A control transformer's outer winding needs a covering that insulates it from the earthed iron core and protects the wire while the coil is pushed into the core. The winding is a rounded rectangle, 116.5 × 142.5 mm outside with 26 mm corner radii, and carries up to 383 V. It sits between two end cheeks 91.5 mm apart, which stand out 2 mm beyond it all round. Its turns stop 6 mm short of each cheek, and a laminate margin with the winding's own outline fills that space.

On the two sides across the 116.5 mm, the core's limbs are 64 mm from the coil's middle. The coil is impregnated with varnish afterwards and may reach 155 °C. 150 a year.

What the winding needs is a thin, closed skin without a seam that could open. I wind resin-bonded glass cloth straight onto the coil, so it follows the rounded corners, needs no tool and takes the heat and the varnish.

It is 1 mm thick, which brings the coil to 118.5 × 144.5 mm. That leaves 64 - 59.25 = 4.75 mm to the core's limbs, and the cheeks still stand 1 mm proud, 3.75 mm from the limbs. Nothing rubs when the coil goes in straight, and if it is offered up askew, they and not the wrap meet the iron first. The corners keep the winding's centre and become 27 mm in radius.

The wrap is 91.5 mm high and fills the whole space between the cheeks, so no wire is left bare at the ends. Its joints with the cheeks lie over the margins, 6 mm from the nearest turn.

The model, in CadQuery:

```python
"""Coil wrap."""

import cadquery as cq

CORE = 192
STACK = 90
TONGUE = CORE / 3
WINDOW_H = CORE / 2
BOBBIN_PLAY, CHEEK = 0.5, 2
COIL_BUILD = {"tube": (0, 2), "primary": (2, 13), "barrier": (13, 14), "secondary": (14, 26), "wrap": (26, 27), "cheek": (2, 28)}

BOBBIN_H = WINDOW_H - BOBBIN_PLAY
BETWEEN_CHEEKS = BOBBIN_H - 2 * CHEEK
layer = "wrap"
height = BETWEEN_CHEEKS

w, d = TONGUE + BOBBIN_PLAY, STACK + BOBBIN_PLAY
inner, outer = COIL_BUILD[layer]

pocket = (
    cq.Workplane("XY")
    .rect(w + 2 * inner, d + 2 * inner)
    .extrude(height)
    .edges("|Z")
    .fillet(inner)
)
coil = (
    cq.Workplane("XY")
    .rect(w + 2 * outer, d + 2 * outer)
    .extrude(height)
    .edges("|Z")
    .fillet(outer)
    .cut(pocket)
)

result = coil
```
